Water runs off a cold plate in our tube bath, and this part has to catch it before it reaches the modules below.

Datum: the middle of the heat sink's top face, 168 x 110. The plate, 130 x 80, has its underside at z = 16. Between them stand two square columns, 40 x 40 at (±31, 0), four M4 screws at (±31, ±30), and sensor leads within 5 mm of x = 0. Foam pads, 125 x 75 and 10 thick, go above and below your part and want squeezing by 25 to 35%.

The case's deck has its underside at z = 22. A sponge ring, 168 x 118 outside and 156 x 106 inside, 8 thick, seals it to your part and wants a quarter of squeeze. Drips fall from the deck's edge, within 142 x 100.

Water leaves by a hose of 8 mm bore, through a 12 mm hole in the sink at (71, 45). The plate reaches 100 °C and the sink up to 80 °C. 3,000 a year.

Wet on one side and near 100 °C metal on the other, the tray needs a plastic that stays stiff when warm: PBT with 30% glass, moulded open-and-shut with walls of about 2 mm.

The middle is a plateau under the plate. With both pads squeezed from 10 to 7 mm, 16 - 14 leaves 2 mm for it. Windows 40.5 mm square let the columns through, and a 10 mm slot passes the leads.

Round the plateau runs a gutter that reaches past the deck's edge, so drips land in it. It falls 1° along the length and 0.5° across towards the drain. There a tapered spigot, 8.2 to 8.8 mm, grips the hose and goes down inside the sink's hole.

A flat rim at z = 16 takes the sponge ring, squeezed to 6 mm. Two end walls stand on the sink and carry the rim against that squeeze.

The model, in FreeCAD:

```python
"""Drip tray. It stands on the sink on its end walls, and is clamped between the two gaskets.
The sink's top face, z = 0 in the brief, lies at z = 125 here."""

import math
import FreeCAD as App
import Part
from FreeCAD import Vector


def four(x, y):
    return [(-x, -y), (x, -y), (-x, y), (x, y)]


def tan(degrees):
    return math.tan(math.radians(degrees))


RECESS_Z = 150
BLOCK_Z = RECESS_Z + 2  # the plate's top, 2 above the top of the deck
SPREADER_W, SPREADER_D, SPREADER_T, PEDESTAL_H = 130, 80, 11, 12  # a pedestal on each module keeps the plate away from the sink
SPREADER_Z = BLOCK_Z - SPREADER_T
MODULE = 40
MODULE_T = 4
MODULE_X = 31
SINK_TOP = SPREADER_Z - PEDESTAL_H - MODULE_T
CLAMPS = four(MODULE_X, 30)
GASKET_SET = 7
WINDOWS, CLAMP_HOLE = [(-MODULE_X, MODULE + 0.5), (0, 10), (MODULE_X, MODULE + 0.5)], 5  # x and width, in gaskets and drip tray
DRIP_WALL, DRIP_TOP, GUTTER_SIZE = 2, 141, (156, 106, 8)
GUTTER = App.Placement(Vector(0, 0, SINK_TOP + 3),
                       App.Rotation(Vector(1, 0, 0), -0.5) * App.Rotation(Vector(0, 1, 0), 1))  # its underside, which falls to the drain
DRAIN_AT = (71, 45)
DRAIN_D = 5.6
SPIGOT_Z = 111
HOSE_BORE = 8
COLLAR_SIZE = (168, 118, 3)
SINK_L = COLLAR_SIZE[0]
SINK_HALF = 55


def taper(x, y, z0, z1, d, draft):
    """An upright cone that is d across at z1 and widens downward by the draft."""
    return Part.makeCone(d / 2 + (z1 - z0) * tan(draft), d / 2, z1 - z0, Vector(x, y, z0))


def outline(size, z, inset, at):
    """The wire of a slab's (width, depth) or (width, depth, corner radius) at z, moved inward by the inset."""
    x, y = size[0] / 2 - inset, size[1] / 2 - inset
    corners = [(1, 1), (-1, 1), (-1, -1), (1, -1)]
    if len(size) == 2:
        points = [Vector(at[0] + sx * x, at[1] + sy * y, z) for sx, sy in corners]
        return Part.makePolygon(points + points[:1])
    r = size[2] - inset
    arcs = [Part.makeCircle(r, Vector(at[0] + sx * (x - r), at[1] + sy * (y - r), z), Vector(0, 0, 1), 90 * i, 90 * i + 90)
            for i, (sx, sy) in enumerate(corners)]
    edges = []
    for arc, following in zip(arcs, arcs[1:] + arcs[:1]):
        edges += [arc, Part.makeLine(arc.Vertexes[-1].Point, following.Vertexes[0].Point)]
    return Part.Wire(edges)


def slab(size, z0, z1, draft=0.0, at=(0, 0)):
    """An upright box of (width, depth) or (width, depth, corner radius) at z0, which narrows toward z1 by the draft."""
    inset = abs(z1 - z0) * tan(draft)
    return Part.makeLoft([outline(size, z0, 0, at), outline(size, z1, inset, at)], True, True)


def above(shape, plane):
    """The part of the shape on the upper side of the plane."""
    space = Part.makeBox(400, 400, 100, Vector(-200, -200, 0))
    return shape.common(space.transformed(plane.toMatrix()))


def windows(z0, z1):
    """What the modules and pedestals, the sensors and the clamp screws pass through."""
    holes = [slab((width, MODULE + 0.5, 0.5), z0, z1, at=(x, 0)) for x, width in WINDOWS]
    holes += [Part.makeCylinder(CLAMP_HOLE / 2, z1 - z0, Vector(x, y, z0)) for x, y in CLAMPS]
    return holes


def gutter():
    """The room in the drip tray: a channel round the plateau under the spreader, and the drain."""
    floor = GUTTER * App.Placement(Vector(0, 0, DRIP_WALL), App.Rotation())
    room = above(slab(GUTTER_SIZE, DRIP_TOP, SINK_TOP, 1), floor)
    room = room.cut(slab((SPREADER_W, SPREADER_D, 4), SINK_TOP + GASKET_SET + DRIP_WALL, SINK_TOP, -1))
    room = room.fuse(taper(*DRAIN_AT, SPIGOT_Z, SINK_TOP + GASKET_SET, DRAIN_D + 0.4, -0.5))
    return room.removeSplitter()


width, depth, radius = GUTTER_SIZE
tray = above(slab((width + 2 * DRIP_WALL, depth + 2 * DRIP_WALL, radius + DRIP_WALL), DRIP_TOP, SINK_TOP, 1), GUTTER)
tray = tray.fuse(slab(COLLAR_SIZE, DRIP_TOP, DRIP_TOP - DRIP_WALL))
for side in (-1, 1):
    tray = tray.fuse(slab((1.6, 2 * SINK_HALF), DRIP_TOP - 1, SINK_TOP, 0.5, (side * (SINK_L / 2 - 1), 0)))
tray = tray.fuse(taper(*DRAIN_AT, SPIGOT_Z, SINK_TOP + DRIP_WALL, HOSE_BORE + 0.8, -1)).removeSplitter()
tray = tray.cut(gutter())
tray = tray.cut(slab((SPREADER_W - 2 * DRIP_WALL, SPREADER_D - 2 * DRIP_WALL, 2), SINK_TOP + GASKET_SET, SINK_TOP, -1))
tray = tray.cut(windows(SINK_TOP, DRIP_TOP))

result = tray.removeSplitter()
Part.show(result)
```
